A welding robot stands on a hollow column 575 mm high, and this is the column's rear half, 60 a year; the arm tilts it with up to 1.5 kN m. Measured from the column's axis at its foot, it meets the front half in the plane through the axis, where the outer faces are 300 mm apart, and it must clear two Ø18 screw heads on the foot plate, 133 mm to the rear and 133 mm to either side. On its back, 150 mm from the axis, lies a flat cover 166 x 300 mm, centred 190 mm up, with Ø5.5 holes at ±73 mm across and at 0 and ±135 mm in height; the connectors behind it fill ±58 by ±116 mm, and a fitter reaches in there to clamp cables.

The part is half a tube with a flat back, so I cut it from 6 mm S235 and fold it four times by 45°.

The corners are cut by 60 mm. That puts the wall 18 mm from each foot screw's axis, which leaves 9 mm beside the head; a square corner would cover the screw. The bends are R8 inside, so the back stays flat for 84 mm each side of the middle, just enough for the cover's 83.

The hand hole is 120 x 260 mm with R20 corners. It passes the connectors and a hand, and leaves 13 mm from its sides to the screw lines. Six M5 threads are cut straight into the wall, which gives each 6 mm of thread.

At the hole the section modulus of the closed column is about 350 cm³, so 1.5 kN m gives 4 MPa. The wall is there for stiffness and for threads, not for strength.

The part in CadQuery (millimetres):

```python
"""Column back."""

import math
import cadquery as cq

PEDESTAL_H = 740
PLINTH_TOP = 137
COLUMN = 300
COLUMN_CUT = 60
COLUMN_T = 6
COLUMN_FOOT_T = 10
TOP_T = 18
COLUMN_BEND = 8
COLUMN_H = PEDESTAL_H - TOP_T - PLINTH_TOP - COLUMN_FOOT_T
HAND_HOLE = (120, 260)
HAND_HOLE_Z = 190
COLUMN_COVER_SCREWS = (146, 270)


def make_column_half():
    outer, inner = [], []
    for inset, body in ((0, outer), (COLUMN_T, inner)):
        a, b = COLUMN / 2 - inset, COLUMN / 2 - COLUMN_CUT - inset * math.tan(math.pi / 8)
        body.append(
            cq.Workplane("XY")
            .polyline([(a, 0), (a, b), (b, a), (-b, a), (-a, b), (-a, 0)])
            .close()
            .extrude(COLUMN_H)
            .edges("|Z and (not <Y)")
            .fillet(COLUMN_BEND + COLUMN_T - inset)
        )
    return outer[0].cut(inner[0])


COLUMN_HATCH = cq.Workplane("XZ", origin=(0, COLUMN / 2, HAND_HOLE_Z))
COLUMN_SCREWS = [(x * COLUMN_COVER_SCREWS[0] / 2, y * COLUMN_COVER_SCREWS[1] / 2) for x in (-1, 1) for y in (-1, 0, 1)]

hand_hole = COLUMN_HATCH.rect(*HAND_HOLE).extrude(COLUMN_T).edges("|Y").fillet(20)
screw_holes = COLUMN_HATCH.pushPoints(COLUMN_SCREWS).circle(2.5).extrude(COLUMN_T)

result = make_column_half().cut(hand_hole).cut(screw_holes)
```
